A counterbalanced fork truck needs dead weight beside its drive wheel. It goes into two welded pockets, four pieces stacked in each.

- Pocket: 218 mm wide, 543 mm long, flat floor, weld beads along the bottom edges.
- Stack height: 280 mm at most.
- Weight wanted: at least 160 kg in each pocket.
- No piece over 50 kg, for the workshop's small hoist.
- Two M12 threads in the pocket's floor, on its long centre line, 155 mm either side of the middle, hold the stack.
- Dry indoor use with shocks from floor joints.
- 480 pieces a year.

Weight per volume and price decide this part, so it is plain S235 plate, 60 mm thick and flame-cut. Cast iron is less dense and would need a pattern.

At 188 x 513 mm the block leaves 15 mm all round. That clears the weld beads and the rough cut edge, and lets the block go down without jamming. It weighs 188 x 513 x 60 mm³ x 7.85 g/cm³ = 45 kg, under the hoist's limit. Four make 180 kg in a stack 240 mm high.

Two 13.5 mm holes, 310 mm apart, let long M12 screws pass through all four blocks into the floor. Their 1.5 mm of play takes up drilling errors along the stack. The corners have a 20 mm radius, which keeps them out of the pocket's corner welds.

The part in build123d (millimetres):

```python
"""Ballast block."""

from functools import cache
from build123d import *

CLEAR = {3: 3.4, 4: 4.5, 5: 5.5, 6: 6.6, 8: 9, 10: 11, 12: 13.5, 16: 17.5, 22: 22.5}  # 22.5: IEC 60947-5-1
HALF = 500
SKIN = 2
INSIDE = HALF - SKIN
REAR_Y = -15
PLATE, CHEEK_T, WEB_T = 15, 20, 25
BAY = INSIDE - CHEEK_T
TAIL_Y = REAR_Y + SKIN + PLATE
MID_Y = 545
WELL_X = 235
BALLAST_T = 60
BALLAST_GAP = 15
BLOCK_W, BLOCK_L, BLOCK_PITCH = BAY - WELL_X - WEB_T - 2 * BALLAST_GAP, MID_Y - TAIL_Y - 2 * BALLAST_GAP, 310
SIDES = (-1, 1)
CUT = Mode.SUBTRACT


def holes(d, places):
    """Round holes in the open sketch."""
    with Locations(*places):
        Circle(d / 2, mode=CUT)


@cache
def make_ballast_block():
    with BuildPart() as p:
        with BuildSketch():
            RectangleRounded(BLOCK_W, BLOCK_L, 20)
            holes(CLEAR[12], [(0, s * BLOCK_PITCH / 2) for s in SIDES])
        extrude(amount=BALLAST_T)
    return p.part


result = make_ballast_block()
```
